A pointer must show an aerator's driver how far the tines trail behind. It turns on a 12 mm bush, 6 mm long; from that pivot, with y forward and z up, a 10 mm pin moves on an arc of 204.5 mm radius about (174,-96), from 250 degrees (tines working) to 204 degrees (tines locked up). The pointer is read against the top of a cover at z 80, through a slot 11 mm wide from y -148 to -100. The driver sits behind the pointer, almost in its plane. It should mark the moment when the pin leaves its working end, and 8 and 16 degrees further on; the right speed lies between the first two. The load is only the pointer's own weight and shaking, in wet and dirt. We need 200 a year.

The pin's distance from the pivot changes from 306 to 179 mm, so the pointer grips it with an open fork. The fork's slot is 10.3 mm wide, and the pin slides about 128 mm along it. The prongs are 10 mm wide and reach past the pin at its far end.

Over the full travel the pointer turns about 19 degrees. The blade is an arc about the pivot, 148 mm in radius and 20 mm wide. It therefore rises through the same place in the cover's slot at every angle, with about 12 mm free at either end.

The marks lie at 130.3, 134.0 and 137.5 degrees on the blade's outer edge, each level with the cover to within 0.5 mm at its own pin position. They are about 10 mm apart.

They are notches 2 mm wide and 3 mm deep, cut through that edge because it faces the driver. From the seat the blade is seen edge-on, so lines on its flat face couldn't be read.

Everything is one piece of 5 mm S235, laser-cut in one setup, notches included, then zinc plated. The 5 mm thickness leaves 1 mm of end play on the bush, and a 12.3 mm hole lets it turn freely.

The model, in CadQuery:

```python
"""Indicator, drawn with the tines locked up.

The origin is the pivot; x runs forward and y up, the brief's y and z.
CRADLE, the centre of the pin's arc, and INDICATOR, the pivot, are measured from the machine's own datum.
"""

from math import acos, atan2, cos, degrees, dist, radians, sin
import cadquery as cq


def polar(start, length, angle):
    return (start[0] + length * cos(radians(angle)), start[1] + length * sin(radians(angle)))


def heading(start, end):
    return degrees(atan2(end[1] - start[1], end[0] - start[0]))


def seen_from(origin, point):
    return (point[0] - origin[0], point[1] - origin[1])


PLATE_T = 5
BUSH_D = 12
PIVOT_HOLE = BUSH_D + 0.3
TRACKS = 27
CRADLE = (459, 324)
ROLL_D = 40
FRONT_AXLE = polar(CRADLE, 200, 214)
REAR_AXLE = polar(FRONT_AXLE, ROLL_D + TRACKS + 5, 126)
INDICATOR, PRONG_ANGLE, PRONG_W, PRONG_REACH = (285, 420), -83, 10, (-25, 145)  # along the fork from the pin
BLADE_R, BLADE_W, BLADE_ARC = 148, 20, (122, 158)
BLADE_NOTCHES = (130.3, 134.0, 137.5)  # where the outer edge is level with the cover as the pin leaves its working end, and 8 and 16 degrees further on; the right speed lies between the first two
NOTCH_W, NOTCH_DEPTH = 2, 3  # in the outer edge, which faces the driver
FEELER_D = 10
FEELER = polar(FRONT_AXLE, dist(FRONT_AXLE, REAR_AXLE) / 2, heading(FRONT_AXLE, REAR_AXLE))


def limb(p, rp, q, rq):
    """Two circles and the tangents between them."""
    way, spread = heading(p, q), degrees(acos((rp - rq) / dist(p, q)))
    return (
        cq.Workplane("XY")
        .moveTo(*polar(p, rp, way + spread))
        .threePointArc(polar(p, rp, way + 180), polar(p, rp, way - spread))
        .lineTo(*polar(q, rq, way - spread))
        .threePointArc(polar(q, rq, way), polar(q, rq, way + spread))
        .close()
        .extrude(PLATE_T)
    )


def arc_slot(radius, width, start, end):
    """A round-ended slot along an arc about the origin."""
    inner, outer, middle = radius - width / 2, radius + width / 2, (start + end) / 2
    return (
        cq.Workplane("XY")
        .moveTo(*polar((0, 0), outer, start))
        .threePointArc(polar((0, 0), outer, middle), polar((0, 0), outer, end))
        .threePointArc(polar(polar((0, 0), radius, end), width / 2, end + 90), polar((0, 0), inner, end))
        .threePointArc(polar((0, 0), inner, middle), polar((0, 0), inner, start))
        .threePointArc(polar(polar((0, 0), radius, start), width / 2, start - 90), polar((0, 0), outer, start))
        .close()
        .extrude(PLATE_T)
    )


root, tip = (polar(seen_from(INDICATOR, FEELER), reach, PRONG_ANGLE) for reach in PRONG_REACH)

indicator = (
    arc_slot(BLADE_R, BLADE_W, *BLADE_ARC)
    .union(limb((0, 0), 14, polar((0, 0), BLADE_R, BLADE_ARC[1]), 8))  # below the cover
    .union(limb((0, 0), 14, root, FEELER_D / 2 + PRONG_W))
    .union(limb(root, FEELER_D / 2 + PRONG_W, tip, FEELER_D / 2 + PRONG_W))
    .cut(limb(root, FEELER_D / 2 + 0.15, polar(tip, 2 * PRONG_W, PRONG_ANGLE), FEELER_D / 2 + 0.15))
    .cut(cq.Workplane("XY").circle(PIVOT_HOLE / 2).extrude(PLATE_T))
)

for angle in BLADE_NOTCHES:
    notch = (
        cq.Workplane("XY")
        .box(2 * NOTCH_DEPTH, NOTCH_W, PLATE_T, centered=(True, True, False))
        .translate((BLADE_R + BLADE_W / 2, 0, 0))
        .rotate((0, 0, 0), (0, 0, 1), angle)
    )
    indicator = indicator.cut(notch)

result = indicator
```
